This part stands on the palm of a skeletal robot hand and carries the thumb. Sizes run from the thumb's pivot, outward toward its tip and up from the palm, whose top is 11 mm below. In one upright plane behind the thumb it holds three things: a 7 mm post with an M2 thread at the pivot; a like post, the thumb's stop, 11.2 mm out and 6 mm up; and a link's M2 shoulder screw 13.2 mm out and 26.2 mm up. A screw with a 3.8 mm head, 6.5 mm out and 9.5 mm up, must be reachable through the plane. Two M2 screws enter the 4 mm acrylic palm 6.8 mm beyond the plane, 2 mm inward and 5 mm outward. Link and stop each take about 5 N. Ten are needed a year, indoors.

All three supports share one plane, so a single upright plate can hold them, and one fold at its base gives the foot. The foot turns away from the thumb, where the palm's two screws are.

The leg's outline wraps the supports: 5.5 mm radius round the pivot post, 4 mm round the stop and the link's screw. The posts are held by screws through 2.2 mm holes. The link's hole is drilled to 2.1 mm, because it sets how the thumb curls. A 4.2 mm hole lets the 3.8 mm screw head and its driver through, so the thumb's drive can be detached with the bracket in place.

The link's pin is 37 mm above the palm. Its 5 N acts in the plane of the sheet, so 1.5 mm of 5052 aluminium is enough there; a knock from the side would bend the plate first at the fold, which is 14.6 mm wide.

The model, in CadQuery:

```python
"""Thumb bracket. Stands on the palm's wing; carries the thumb's first pivot, its link and its stop.

Drawn in the hand's frame: x along the hand, y across it, z up from the palm. The thumb's pivot, from which the brief
measures, is at (31, -47, 25.5); outward is -y, and the upright plane is at x = 41.2. The ball pin is where the screw
with the 3.8 mm head joins the thumb to its drive.
"""

import math
import cadquery as cq

FLEX = {"index": 3, "middle": 57, "ring": 40, "little": 51, "thumb": 2}
WRIST_SHEET = 1.5  # this bracket
HAND_SHEET = 1  # the thumb's link
ACRYLIC = 4  # the palm
SEGMENT = 3  # the digits; extruded acrylic, good to 0.15
CLEAR_M2 = 2.2
POST_D = 7
PALM_Z = 10.5
PALM_HALF = 42.4
THUMB_ROOT, THUMB_RISE = (31, -47, 25.5), 19
THUMB_SCREWS = [(48, -45), (48, -52)]
THUMB_WING = (36, 53, -57)
THUMB_BALL_PIN = 9.5 + 6.5j
LUG_PIN = 21 + 20.5j
PIVOT_HOLE_M2 = 2.1
PIVOT_PLAY = 0.1
SEGMENT_GAP = 3  # room for the screws' heads
MIDDLE_Y = SEGMENT + SEGMENT_GAP
LINK_Y = MIDDLE_Y + SEGMENT + PIVOT_PLAY
LUG_Y = LINK_Y + HAND_SHEET + PIVOT_PLAY
STOP_HEAD, STOP_ACCESS = 3.8, 4.2  # the head of the ball pin's screw, which meets the stop post, and the hole that lets it through


def turn(degrees):
    return complex(math.cos(math.radians(degrees)), math.sin(math.radians(degrees)))


def spot(p):
    """The (y, z) of a point given in the thumb's own frame."""
    p *= turn(THUMB_RISE)
    return THUMB_ROOT[1] - p.real, THUMB_ROOT[2] + p.imag


def belt(plane, *wheels):
    """The outline that runs anticlockwise round circles (x, y, r): r = 0 is a corner."""
    ways = []
    for (x0, y0, r0), (x1, y1, r1) in zip(wheels, wheels[1:] + wheels[:1]):
        ways.append(math.atan2(y1 - y0, x1 - x0) + math.asin((r0 - r1) / math.hypot(x1 - x0, y1 - y0)))
    rim = lambda w, a: (w[0] + w[2] * math.sin(a), w[1] - w[2] * math.cos(a))
    outline = plane.moveTo(*rim(wheels[0], ways[-1]))
    for k, wheel in enumerate(wheels):
        come, go = ways[k - 1], ways[k]
        if wheel[2]:
            sweep = (go - come) % math.tau
            outline = outline.threePointArc(rim(wheel, come + sweep / 2), rim(wheel, go))
        if k < len(wheels) - 1:
            outline = outline.lineTo(*rim(wheels[k + 1], go))
    return outline.close()


def behind(pin, out, back):
    """A place beside a straight digit's ball pin: out along its radius, and back along the way that it would go on."""
    return pin * (1 + complex(out, -back) / abs(pin))


THUMB_STOP = behind(THUMB_BALL_PIN, 0, (STOP_HEAD + POST_D) / 2)

t, top, x = WRIST_SHEET, PALM_Z + ACRYLIC, THUMB_ROOT[0] + LUG_Y
fold, near, far = top + 2 * t, THUMB_WING[2] + 1, -PALM_HALF + 1
root, lug, stop, ball = (spot(p) for p in (0j, LUG_PIN, THUMB_STOP, THUMB_BALL_PIN * turn(FLEX["thumb"])))

leg = (
    belt(
        cq.Workplane("YZ", origin=(x, 0, 0)),
        (near, fold, 0), (far, fold, 0), (*root, 5.5), (*lug, 4), (*stop, 4),
    )
    .pushPoints([root, stop]).circle(CLEAR_M2 / 2)
    .pushPoints([lug]).circle(PIVOT_HOLE_M2 / 2)
    .pushPoints([ball]).circle(STOP_ACCESS / 2)
    .extrude(t)
)

# The foot, with a bend of inside radius t
bend, end, slant = x + 2 * t, THUMB_WING[1] - 1, math.sqrt(0.5)
foot = (
    cq.Workplane("XZ", origin=(0, far, 0))
    .moveTo(x, fold)
    .threePointArc((bend - 2 * t * slant, fold - 2 * t * slant), (bend, top))
    .lineTo(end, top)
    .lineTo(end, top + t)
    .lineTo(bend, top + t)
    .threePointArc((bend - t * slant, fold - t * slant), (x + t, fold))
    .close()
    .extrude(far - near)
)

bracket = (
    leg.union(foot)
    .copyWorkplane(cq.Workplane("XY", origin=(0, 0, top + t)))
    .pushPoints(THUMB_SCREWS)
    .hole(CLEAR_M2, t)
)

result = bracket
```
